Design the fixed half of a crawler's camera coupling. All positions are from the carrier's front face, ahead positive.

- Carrier: bore 25 mm to −6.6, then 22 mm to −10.9, sealed by a 19.3 x 1.5 O-ring. M3 screws come in from both sides at −4.
- Collar, which must stay captive and turn freely: its lip, 28.2 mm in bore, lies from 0.7 to 3.2, and its thread ahead of that pulls the camera home.
- Camera: rear face at 5.7, with a recess 25.8 mm wide and 1.2 deep for a 22 x 1.5 O-ring; bore 22 mm, with a flat 9.5 from the axis, 15.3 being its end.
- Connector insert: 16 mm, with a flat 6 from the axis, 10 long, its face at 13.5; wires leave rearward. Its flat and the camera's both lie straight above the axis.

The camera's drive twists with 0.45 N m. An obstacle may push with 50 N, 128 mm ahead. Wet; 150 a year.

One turned piece of 316 stainless carries every diameter of the coupling, so camera and carrier share an axis.

The shank, 24.96 mm and then 21.9 mm, reaches 10.7 mm into the carrier. That length takes the 50 N × 128 mm = 6.4 N m of a knock. A groove of 19.6 mm squeezes its O-ring by 20 per cent. Two M3 threads in the shank hold and clock it.

Ahead of the face, a 28 mm neck lets the collar turn, and a 34 mm flange keeps it captive and takes its pull. The flange's front at 5.7 mm is also the camera's stop and the O-ring's seat.

The 21.9 mm spigot has a flat that takes the drive's torque, so the contact pins don't. That flat and the keyed pocket for the insert are milled in one set-up, since any angle between them would misalign the pins. The pocket ends on a shoulder at 3.5 mm, and a 10 mm bore leads the wires out through a bevelled mouth.

The part in OpenSCAD (millimetres):

```openscad
// Camera socket.

$fn = 96;

EDGE = 0.3;  // lead-in of turned edges and seats
RUN = 0.04;
PITCH = 0.5;
INSERT_D = 16;
INSERT_FLAT = 6;
INSERT_WAY = 11;
SOCKET_INSERT_L = 10;
SPIGOT_D = 22;
NECK_Z = 5.7;
// the socket in the carrier
SHANK_D = 25;
SHANK_STEP = -6.5;
SHANK_END = -10.7;
SHANK_SEAL = -8.7;
SHANK_SCREW = -4;
SHANK_BORE = 10;
KEY_FLAT = 9.5;
SPIGOT_END = 15;
CONTACT_Z = 13.5;
NECK_SEAT_H = 1.2;
eps = 0.01;

// A round section that one flat, toward +y, clocks; its corners are those that a cutter leaves in the bore.
module keyed(d, flat, play = 0) {
    offset(r = 2.5) offset(delta = -2.5)
        intersection() {
            circle(d = d - 2 * play);
            translate([-d, -d]) square([2 * d, d + flat - play]);
        }
}

// Blind tapped hole, drilled two pitches deeper than the thread.
module tap(size, depth) {
    translate([0, 0, -depth]) cylinder(d = size, h = depth + eps);
    translate([0, 0, -depth - 2 * PITCH]) cylinder(d = size - PITCH, h = depth + 2 * PITCH);
}

module socket_blank() {
    land = (SPIGOT_D - 0.1) / 2;
    groove = (SPIGOT_D - 2.4) / 2;
    shank = (SHANK_D - RUN) / 2;
    bore = SHANK_BORE / 2;
    rotate_extrude()
        polygon([
            // shank end and seal groove
            [land - EDGE, SHANK_END],
            [land, SHANK_END + EDGE],
            [land, SHANK_SEAL - 1 - EDGE],
            [land - EDGE, SHANK_SEAL - 1],
            [groove, SHANK_SEAL - 1],
            [groove, SHANK_SEAL + 1],
            [land - EDGE, SHANK_SEAL + 1],
            [land, SHANK_SEAL + 1 + EDGE],
            [land, SHANK_STEP],
            // shank
            [shank - EDGE, SHANK_STEP],
            [shank, SHANK_STEP + EDGE],
            [shank, 0],
            // neck
            [14 - EDGE, 0],
            [14, EDGE],
            [14, 3.2],
            [17 - EDGE, 3.2],
            [17, 3.2 + EDGE],
            [17, NECK_Z - EDGE],
            [17 - EDGE, NECK_Z],
            // spigot
            [land, NECK_Z],
            [land, SPIGOT_END - EDGE],
            [land - EDGE, SPIGOT_END],
            // bore
            [INSERT_WAY / 2, SPIGOT_END],
            [INSERT_WAY / 2, CONTACT_Z - 14],
            [bore, CONTACT_Z - 14],
            [bore, SHANK_END + 1],
            [bore + 1, SHANK_END]
        ]);
}

difference() {
    socket_blank();

    // takes the torque of the rotate drive
    key_z = NECK_Z + NECK_SEAT_H - 0.1;
    translate([0, 0, key_z])
        linear_extrude(SPIGOT_END - key_z + eps)
            difference() {
                translate([-8, 8]) square([16, SPIGOT_D - 8]);
                keyed(SPIGOT_D, KEY_FLAT, 0.045);
            }

    translate([0, 0, CONTACT_Z - SOCKET_INSERT_L])
        linear_extrude(SPIGOT_END - CONTACT_Z + SOCKET_INSERT_L + eps)
            keyed(INSERT_D, INSERT_FLAT);

    for (side = [-1, 1])
        translate([side * SHANK_D / 2, 0, SHANK_SCREW])
            rotate([0, side * 90, 0])
                tap(3, 4.5);
}
```
